Lower arm of a parallelogram that keeps a test pencil at 45°. Datum: its pivot on the column.
- Front pivot: 143 mm ahead, within 0.1 mm of the upper link's length.
- At the pivots: a column 24 mm deep and a post 18 mm deep, both 16 mm wide, turning between the beam's sides.
- Pivot screws, from behind: head 7.96 mm, shank 4.98 mm. An M5 nut at the front pulls 2,000 N through the front side, a washer (7.6 mm across, 2.5 mm thick) and the bearings' inner rings. It must not spread or pinch the sides.
- Stop screw: presses on top with 52 N, 27 mm behind the datum.
- Counterweight: on an M8 stud at the rear, at pivot height, 12 mm engaged.
- Swing: 3° down, 22° up. Load at the front: 9.8 N.
- Light, since the counterweight must balance it.
- Alcohol wipes; 300 a year.

I mill the beam in one piece from aluminium 6061-T6, 184 x 30 x 18 mm, and anodise it. Both pivots are cut in one holding, because their distance keeps the pencil's angle.

An 18 mm wide window takes the column, and an open fork takes the post, with 1 mm each side. The window ends 18 mm behind the pivot, so the tail meets the column only at 25°. It runs forward to a 5.5 mm bridge that ties the sides together, and saves about 108 g.

Each rear side has an 8 mm hole in which the screw's head slides, so the nut can't draw the sides together. Each front side has a 5 mm hole and a washer seat 1.5 mm deep. The washer's 18 mm² face presses there with 2,000/18 = 111 MPa, under half the alloy's yield.

The solid tail gives the stud 14 mm of thread, with 5 mm of metal above it for the stop screw. Bending at the column pivot is about 2.3 MPa.

The part in OpenSCAD (millimetres):

```openscad
// Beam. Origin on the column's pivot.

$fn = 96;
eps = 0.01;

BEARING_695 = [5, 13, 4];
EDGE = 0.6;  // bright chamfer on the aluminium bars
LEAD_IN = 0.3;  // chamfer at the mouth of a seat
REAM_STOCK = 0.2;
ARM = 143;
BEAM_W = 30;
BEAM_H = 18;
BEAM_TAIL = 32;
FORK_W = 18;
FORK_R = 3.5;
WINDOW_FROM = -18;
BRIDGE_FROM = 105.5;
BRIDGE_T = 5.5;
CHEEK_T = (BEAM_W - FORK_W) / 2;
PIVOT_HEAD_D = 8;
PIVOT_WASHER_SINK = 1.5;
PIVOT_WASHER_Y = FORK_W / 2 + PIVOT_WASHER_SINK;
POST_L = 18;
BEAM_NOSE = POST_L / 2;  // the fork ends flush with the post
STUD_D = 8;

// A flat-bottomed or through hole, down from the XY plane.
module bore(d, depth) {
    translate([0, 0, -depth])
        cylinder(d = d, h = depth + eps);
}

// A reamed or bored hole with a lead-in.
module seat(d, depth) {
    bore(d, depth);
    translate([0, 0, -2 * LEAD_IN])
        cylinder(r1 = d / 2 - LEAD_IN, r2 = d / 2 + LEAD_IN + eps, h = 2 * LEAD_IN + eps);
}

module beam_outline() {
    length = BEAM_TAIL + ARM + BEAM_NOSE;
    translate([-BEAM_TAIL, -BEAM_W / 2])
        hull() {
            translate([EDGE, 0])
                square([length - 2 * EDGE, BEAM_W]);
            translate([0, EDGE])
                square([length, BEAM_W - 2 * EDGE]);
        }
}

// A rounded opening of the fork's width, from x onwards.
module window(x, length) {
    translate([x, -FORK_W / 2])
        offset(r = FORK_R)
            offset(delta = -FORK_R)
                square([length, FORK_W]);
}

module beam() {
    difference() {
        linear_extrude(height = BEAM_H, center = true)
            difference() {
                beam_outline();
                window(WINDOW_FROM, BRIDGE_FROM - WINDOW_FROM);
                window(BRIDGE_FROM + BRIDGE_T, ARM);
            }
        for (x = [0, ARM])
            translate([x, BEAM_W / 2, 0])
                rotate([-90, 0, 0]) {
                    seat(PIVOT_HEAD_D, CHEEK_T + eps);  // H7, for the pivot screw's head
                    bore(PIVOT_HEAD_D - REAM_STOCK, BEAM_W / 2 + PIVOT_WASHER_Y);  // the washer's seat
                    bore(BEARING_695[0], BEAM_W + eps);  // H7, for its shank
                }
        translate([-BEAM_TAIL, 0, 0])
            rotate([0, -90, 0])
                bore(STUD_D, BEAM_TAIL);  // M8
    }
}

beam();
```
